This ring is the rear half of the cage in a 2000 A, 50 Hz socket contact, and it surrounds the current. It spaces 24 pairs of copper blades and stops them moving inward or lengthwise.

Six pins stand on a 97 mm circle, 60° apart, with 4.8 mm shoulders and 3 mm tails. From each pin the pairs stand at 9, 23, 37 and 51°. A pair is 6.08 mm wide and wants 0.2 to 0.4 mm side play. The blades straddle the ring with a notch 2.5 mm wide, whose floor rests at 45.5 mm radius under up to 54 N a pair. Their backs are at 53.5 mm and rise 3 mm in use. At assembly their 15 mm deep tails pass endwise through the ring.

A 79 mm stud goes through the middle, up to 2 mm off axis. Stay within 145 mm diameter, with no sharp outer edge: it is live at 24 kV. We need 20,000 a year.

The ring surrounds an alternating 2000 A, so it is austenitic stainless 304. It is pressed from 1.52 mm sheet, which leaves the 2.5 mm notch about 1 mm for the blades to rock.

The windows are 6.4 mm wide, a play of 0.32 mm. They run from 45.5 to 61.8 mm radius: 16.3 mm, enough for the 15 mm tails. Their floor corners are relieved so that a pair sits flat: the 0.5 mm radii there leave 6.6 mm of flat floor for the 6.08 mm pair, where 0.8 mm radii would leave only 5.8 mm. The 84 mm bore clears an off-centre stud by 0.5 mm.

Closing the windows takes the ring to 130 mm diameter and leaves only a narrow strip outside them. A drawn rim, 6.5 mm high overall, stiffens that strip, and its bend, 3 mm in outside radius, gives the rounded edge that 24 kV wants. The rim's free edge, also at 130 mm diameter, comes off the press sharp and would miss that need, so the ring is tumbled after piercing until this edge has a radius of at least 0.3 mm. The windows end just short of the bend. They are pierced after drawing, with the bore and the 3.1 mm pin holes, so they keep their shape. The model below shows tumbled edges sharp.

The part in FreeCAD (millimetres):

```python
"""Rear ring."""

import FreeCAD as App
import Part
from FreeCAD import Vector

GROUPS, PAIRS, PAIR_PITCH = 6, 4, 14  # a group is one pin and four pairs of fingers
PIN_ANGLES = [360 / GROUPS * g for g in range(GROUPS)]
SLOT_ANGLES = [a + 180 / GROUPS + PAIR_PITCH * (p - (PAIRS - 1) / 2) for a in PIN_ANGLES for p in range(PAIRS)]
SHEET = 1.52
RING_BORE = 84
REAR_D = 130
RIM_H, RIM_BEND = 6.5, 1.5  # the rim's free edge is tumbled to a radius of at least 0.3, but drawn sharp
SLOT_W, SLOT_FLOOR, SLOT_END, SLOT_CORNER = 6.4, 45.5, 61.8, 0.3
RELIEF_W, RELIEF_L, RELIEF_R = 0.8, 2.6, 0.5  # at the corners of a slot's floor, so that the blades sit flat
PIN_CIRCLE = 97
PIN_HOLE = 3.1


def slot(end):
    """For a pair of fingers, along x from its floor out to the radius `end`."""
    half = [(SLOT_FLOOR, SLOT_W / 2 + RELIEF_W), (SLOT_FLOOR + RELIEF_L, SLOT_W / 2), (end, SLOT_W / 2)]
    points = [Vector(x, -y, -RIM_H) for x, y in half] + [Vector(x, y, -RIM_H) for x, y in reversed(half)]
    opening = Part.Face(Part.makePolygon(points + points[:1])).extrude(Vector(0, 0, 2 * RIM_H))
    uprights = [e for e in opening.Edges if e.BoundBox.ZLength > RIM_H]
    opening = opening.makeFillet(RELIEF_R, [e for e in uprights if e.CenterOfMass.x < end - 0.01])
    corners = [e for e in opening.Edges if e.BoundBox.ZLength > RIM_H and e.CenterOfMass.x > end - 0.01]
    return opening.makeFillet(SLOT_CORNER, corners)


def ring_openings():
    """Bore, finger slots and pin holes, as solids to cut away."""
    base, axis = Vector(0, 0, -RIM_H), Vector(0, 0, 1)
    openings = [Part.makeCylinder(RING_BORE / 2, 2 * RIM_H, base)]
    finger_slot = slot(SLOT_END)
    openings += [finger_slot.rotated(Vector(), axis, a) for a in SLOT_ANGLES]
    pin_hole = Part.makeCylinder(PIN_HOLE / 2, 2 * RIM_H, base + Vector(PIN_CIRCLE / 2, 0, 0))
    openings += [pin_hole.rotated(Vector(), axis, a) for a in PIN_ANGLES]
    return openings


def dish(radius, z, bend):
    """Disc of the rim's height from z up, with its lower edge rounded."""
    disc = Part.makeCylinder(radius, RIM_H, Vector(0, 0, z))
    return disc.makeFillet(bend, [min(disc.Edges, key=lambda e: e.CenterOfMass.z)])


ring = dish(REAR_D / 2, -SHEET, RIM_BEND + SHEET).cut(dish(REAR_D / 2 - SHEET, 0, RIM_BEND))
ring = ring.cut(ring_openings())

result = ring
Part.show(result)
```
